A rotary switch snaps its contacts by means of a cam and two sprung slides. This part carries the slides and swings 32° between stops. Datum: the cam's axis, with z = 0 on the support plate.

- It swings on the cam's 12 mm hub. The cam sweeps a 15.1 mm radius above z = 7.8.
- The opposed slides are 12.4 mm wide, from z = 3.5 to 16.5, and drop in from above. Their tails reach 36.6 mm out.
- Behind each, a 9.5 mm spring pushes 46 to 93 N on a seat 42 mm out.
- The stops are straight walls 8.3 mm from the axis, turned 16° either side of y.
- A 44 × 3 mm bar, centred along x, its lower long edges rounded to 1.4 mm, presses down with 57 N. Hold it at z = 16.5 at OFF. Let it down 4 mm after the clockwise swing to ON, seen from above.
- Room: 18.5 mm radius at the middle, 45.1 mm at the arms, z = 16.8.
- Greased; 30,000 a year.

One swinging piece has to guide two slides, hold their springs and work the bar. I mould it in acetal, which runs well on a greased steel hub, as a trough open at the top, so that cam and slides drop in.

The channels are 12.6 mm wide at the floor, which leaves the slides at least 0.1 mm a side. Beyond them, 9.7 mm pockets centre the springs.

Each spring pushes outward with up to 93 N at z = 10, which is 7.8 mm above the middle of the 2.4 mm floor, so the arms bow. Two ties of 3 × 4.1 mm under the cam stiffen the open middle. The part also stands on a hub 1 mm proud, which keeps the bowing arms off the plate.

The bar rests on the rim round the cam, which is 2.2 mm wide at the top. On each side a ramp in that rim lowers it 4 mm over 29° of swing, a slope of about 25°. The arms are 16.6 mm wide, so their sides land on the stops.

The model, in build123d:

```python
"""Rocker."""

from math import radians, tan
from build123d import *

DRAFT, FINE, WALL, PLAY = 1, 0.6, 2.5, 0.3
CUT = Mode.SUBTRACT
SWING = 32
CAM_HUB = 12
CAM_T = 4.4
CAM_FLANK = ((15.1, 0), (14.6, 4), (10.3, 30), (8.2, 49), (9, 91), (11, 117), (15.1, 180))  # radius and angle, point to point
ROLLER_D = 6
ROLLER_Y = 11.38
PAWL_W = 12.4
PAWL_H = 13
PAWL_SEAT = 5.2
PAWL_TAIL = 18.5
CHANNEL_END = 42
ROCKER_R, ROCKER_W, ROCKER_END, ROCKER_Z, ROCKER_FLOOR, ROCKER_H = 18.1, 16.6, 44.3, 1, 3.4, 16.5
GAP = 3.2
WIPE = 0.8
DWELL = 1.5
LIFT = GAP + WIPE
PAWL_Z = ROCKER_H - PAWL_H / 2
CAM_Z = PAWL_Z - CAM_T / 2
PAWL_TRAVEL = CAM_FLANK[0][0] + ROLLER_D / 2 - ROLLER_Y
DETENT_SPRING = (1.4, 9.5, 9, 32, CHANNEL_END - ROLLER_Y - PAWL_SEAT)


def level(z):
    return Plane.XY.offset(z)


def peg(d, start, end, draft=DRAFT, mode=Mode.ADD):
    """A round boss or hole along z at the current locations: d across at start, drafted toward end."""
    length = abs(end - start)
    root = Plane((0, 0, start), z_dir=(0, 0, end - start))
    tip = d / 2 - length * tan(radians(draft))
    add(Solid.make_cone(d / 2, tip, length, root) if draft else Solid.make_cylinder(d / 2, length, root), mode=mode)


def drafted(amount, draft=DRAFT, mode=Mode.ADD):
    """Extrudes the last sketch along z and drafts its sides."""
    pull = Axis((0, 0, 0), (0, 0, amount))
    solids = []
    for prism in extrude(amount=abs(amount), dir=pull.direction, mode=Mode.PRIVATE).solids():
        root, *sides, _ = prism.faces().sort_by(pull)
        solids.append(prism.draft(sides, Plane(root.center(), z_dir=pull.direction), draft))
    add(solids, mode=mode)


def ramps(inner, outer, base, stations):
    """Two opposite face cams about z, from a base level to the height at each angle"""
    with BuildPart() as pair:
        for side in (0, 180):
            for angle, z in stations:
                lean = 0.1 * abs(z - base)
                with BuildSketch(Plane.XZ.rotated((0, 0, side + angle))):
                    Polygon((inner, base), (outer, base), (outer - lean, z), (inner + lean, z), align=None)
            loft(ruled=True)
    return pair.part


foot, cradle = SWING / 2 - DWELL, ROLLER_Y + PAWL_TRAVEL + PAWL_TAIL + 0.8
with BuildPart() as rocker:
    with BuildSketch(level(ROCKER_Z)):
        Circle(ROCKER_R)
        RectangleRounded(ROCKER_W, 2 * ROCKER_END, 4.5)
    drafted(ROCKER_H - ROCKER_Z, FINE)
    with BuildSketch(level(ROCKER_FLOOR)):  # room for the cam, channels for the pawls, seats for their springs
        Circle(ROCKER_R - WALL)
        Rectangle(PAWL_W + 0.2, 2 * cradle)
        Rectangle(DETENT_SPRING[1] + 0.2, 2 * CHANNEL_END - 0.1)
    drafted(ROCKER_H - ROCKER_FLOOR, -FINE, CUT)
    with BuildSketch(level(ROCKER_FLOOR)), GridLocations(PAWL_W + 3.6, 0, 2, 1):  # ties under the cam take the springs' thrust
        Rectangle(3, 2 * ROCKER_R - 6.5)
    drafted(CAM_Z - PLAY - ROCKER_FLOOR, FINE)
    peg(CAM_HUB + 4, ROCKER_Z, CAM_Z)
    peg(CAM_HUB + 4, ROCKER_Z, 0)  # it stands on its hub, so that the arms stay clear of the plate as they bow
    peg(CAM_HUB + 0.2, 0, CAM_Z, -FINE, CUT)
    stations = ((-foot, ROCKER_H), (foot, ROCKER_H - LIFT), (foot + 8, ROCKER_H - LIFT), (foot + 14, ROCKER_H))
    add(ramps(ROCKER_R - 4, ROCKER_R + 2, ROCKER_H + 1, stations), mode=CUT)  # they let the lifter down at ON

result = rocker.part
```
